A servo turns this shaft at up to 3,000 rpm and 3.82 N m, and it drives a toothed pulley whose belt pulls on it with up to 940 N. Along the axis from the pulley's mid-plane, the pulley (12 mm bore, 4 mm key, 26.5 mm long) reaches 13.25 mm each way, a 25 x 37 x 7 mm bearing sits from 15 to 22 mm on the motor's side, and a 14 mm coupling hub, 12.4 mm long, starts at 24.5 mm, with the end of the servo's own shaft at 37 mm; on the other side a hub with a 12 mm bore, 5.25 mm deep, is drawn against the pulley by an M5 screw and carries the second bearing in mirror position. The belt's back runs at 13.2 mm radius and must be kept from climbing off on the motor's side; 300 shafts a year.

Torque, a key and a bearing seat on a slim shaft call for steel: C45, turned from both ends, with the keyway milled and the surface blackened.

One collar, 28 mm across and 1.75 mm thick, does three jobs: the pulley stops against it, the belt is guided by it, 0.8 mm higher than the belt's back, and the bearing seats on its other face. The bearing seat is 25.01 mm for a light press. Beyond it the shaft drops to 24 mm and then to a 14 mm stub, 12 mm long, for the coupling.

The pulley's pin is 12 mm and ends 18 mm from the mid-plane, 0.5 mm short of the hub's floor, so the M5 screw clamps hub and pulley rather than the pin. Bending is at most 940 x 37 / 4 = 8.7 N m between bearing centres. On the 9.5 mm left under the keyway that is about 100 MPa, which C45 bears.

The part in FreeCAD (millimetres):

```python
"""Drive shaft."""

import FreeCAD as App
import Part
from FreeCAD import Vector

PITCH = {3: 0.5, 4: 0.7, 5: 0.8}
LEAD_IN = 0.5
PULLEY_L = 26.5
PULLEY_BORE = 12
KEY_W = 4
KEY_L = 16
KEY_SHAFT = 2.5
KEY_AT = 2
FLANGE_D = 28
DRIVE_BEARING = (25, 37, 7)  # 6805
BEARING_Y = 15  # the inner faces of both bearings, each way from the pulley's mid-plane
CLIP_Y = BEARING_Y + DRIVE_BEARING[2]
CLIP_T = 1.5
SHAFT_END, SHAFT_PLAY, SHAFT_THREAD = -18, 0.02, 10
SEAT_OVER = 0.01
SHOULDER_D, STUB_L = 24, 12
COUPLING_Y = CLIP_Y + CLIP_T + 1
MOTOR_SHAFT_D = 14


def pilot_depth(size, depth):
    return depth + 2.5 * PITCH[size]


def tapped_hole(shape, size, depth, point, way):
    """A blind metric thread, with its tapping drill's run-out."""
    thread = Part.makeCylinder(size / 2, depth, point, way)
    pilot = Part.makeCylinder((size - PITCH[size]) / 2, pilot_depth(size, depth), point, way)
    return shape.cut(thread).cut(pilot)


def turned(points):
    """A round piece from its half section (radius, z)."""
    corners = [Vector(r, 0, z) for r, z in points]
    half = Part.Face(Part.makePolygon(corners + corners[:1]))
    return half.revolve(Vector(0, 0, 0), Vector(0, 0, 1), 360)


def drive_shaft_profile():
    """Radius and z along its outside, from the pulley's end to the coupling's."""
    pin = (PULLEY_BORE - SHAFT_PLAY) / 2
    seat = (DRIVE_BEARING[0] + SEAT_OVER) / 2
    stub = (MOTOR_SHAFT_D - SHAFT_PLAY) / 2
    end = COUPLING_Y + STUB_L
    return [(pin - LEAD_IN, SHAFT_END), (pin, SHAFT_END + LEAD_IN), (pin, PULLEY_L / 2), (FLANGE_D / 2, PULLEY_L / 2), (FLANGE_D / 2, BEARING_Y),
            (seat, BEARING_Y), (seat, CLIP_Y), (SHOULDER_D / 2, CLIP_Y + 1), (SHOULDER_D / 2, COUPLING_Y),
            (stub, COUPLING_Y), (stub, end - LEAD_IN), (stub - LEAD_IN, end)]


def keyway():
    """A round-ended slot along the shaft, cut from its +x side."""
    x, r = PULLEY_BORE / 2 - KEY_SHAFT, KEY_W / 2
    low, high = KEY_AT - KEY_L / 2 + r, KEY_AT + KEY_L / 2 - r
    a, b = Vector(x, r, low), Vector(x, r, high)
    c, d = Vector(x, -r, high), Vector(x, -r, low)
    slot = Part.Wire([
        Part.LineSegment(a, b).toShape(),
        Part.Arc(b, Vector(x, 0, high + r), c).toShape(),
        Part.LineSegment(c, d).toShape(),
        Part.Arc(d, Vector(x, 0, low - r), a).toShape(),
    ])
    return Part.Face(slot).extrude(Vector(KEY_SHAFT, 0, 0))


shaft = turned([(0, SHAFT_END), *drive_shaft_profile(), (0, COUPLING_Y + STUB_L)])
shaft = tapped_hole(shaft, 5, SHAFT_THREAD, Vector(0, 0, SHAFT_END), Vector(0, 0, 1))
shaft = shaft.cut(keyway())

result = shaft
Part.show(result)
```
